- Joins a push rod to the collar that tilts a propeller shaft, under water, at times salted. 20 a year.
- Datum: the centre of the spherical bearing at the collar. Its outer ring is 12 mm across and 3 wide; its inner ball is 5 mm wide. The part must keep hold of the ring.
- The other end meets a ball joint, whose centre is 35 mm away. The joint's housing is 9 mm across and begins 12 mm from that centre, with an M4 thread 7.5 mm deep.
- The bearing's axis stands square to the line between the two centres.
- Load: 260 N at most, push and pull, along that line.
- The collar's surface lies 10 mm below the line, and the part tips by up to 12° toward it.

A stud at one end and an eye at the other suggest a turned piece with two flats milled on it, in 316 for the salted water.

The flats are 5 mm apart, the width of the bearing's ball, so the link stays well clear of the collar when it tips. The eye is bored 11.97 mm, and the press fit alone holds the ring. Round it the head is a ball of 15 mm, which leaves 1.5 mm of wall in the middle.

The shank is 11 mm wide and ends 23 mm from the eye's centre, where the joint's housing begins. That sets the 35 mm. A slot of 4 × 10.5 mm runs through it and leaves 3.5 mm on each side.

The M4 stud is 6 mm long, short enough not to bottom. Its 3.1 mm relief is the weakest section for the pull: 260 N on 7.5 mm² is 35 MPa, far below what 316 bears.

The part in OpenSCAD (millimetres):

```openscad
// Pitch link.

$fn = 96;
eps = 0.01;

link_l = 35;
link_t = 5;
eye_d = 15;
pitch_link_w = 11;
link_slot_w = 4;
link_slot = [9, 19.5];
eye_ring_d = 12;
eye_bore = eye_ring_d - 0.03;  // the press fit keeps the link on its bearing
stud_d = 4;
stud_l = 6;
relief_d = 3.1;
relief_l = 1.2;
ball_joint_l = 12;
edge = 0.3;

head_r = eye_d / 2;
shank_z = ball_joint_l - link_l;

// Cuts two flats, square to Y.
module across_flats(width, z0, z1, reach = 30) {
    difference() {
        children();
        for (side = [-1, 1])
            translate([-reach, side * (width + reach) / 2 - reach / 2, z0 - eps])
                cube([2 * reach, reach, z1 - z0 + 2 * eps]);
    }
}

// An M4 stud with its relief, which ends against the shoulder of the shank.
module stud_and_shank(shank_d) {
    start = shank_z - stud_l;
    relief_z = shank_z - relief_l;
    polygon([
        [0, start],
        [stud_d / 2 - edge, start],
        [stud_d / 2, start + edge],
        [stud_d / 2, relief_z - edge],
        [stud_d / 2 - edge, relief_z],
        [relief_d / 2, relief_z],
        [relief_d / 2, shank_z],
        [shank_d / 2 - edge, shank_z],
        [shank_d / 2, shank_z + edge],
        [shank_d / 2, 0],
        [0, 0]
    ]);
}

module link_outside(shank_d) {
    rotate_extrude() {
        stud_and_shank(shank_d);
        intersection() {
            circle(r = head_r);
            translate([0, -eye_d])
                square([eye_d, 2 * eye_d]);
        }
    }
}

module make_link(shank_d) {
    difference() {
        across_flats(link_t, shank_z, head_r)
            link_outside(shank_d);
        rotate([90, 0, 0])
            cylinder(d = eye_bore, h = eye_d, center = true);
    }
}

difference() {
    make_link(pitch_link_w);
    rotate([90, 0, 0])
        linear_extrude(2 * link_t, center = true)
            hull() {
                translate([0, -link_slot[0] - link_slot_w / 2])
                    circle(d = link_slot_w);
                translate([0, -link_slot[1] + link_slot_w / 2])
                    circle(d = link_slot_w);
            }
}
```
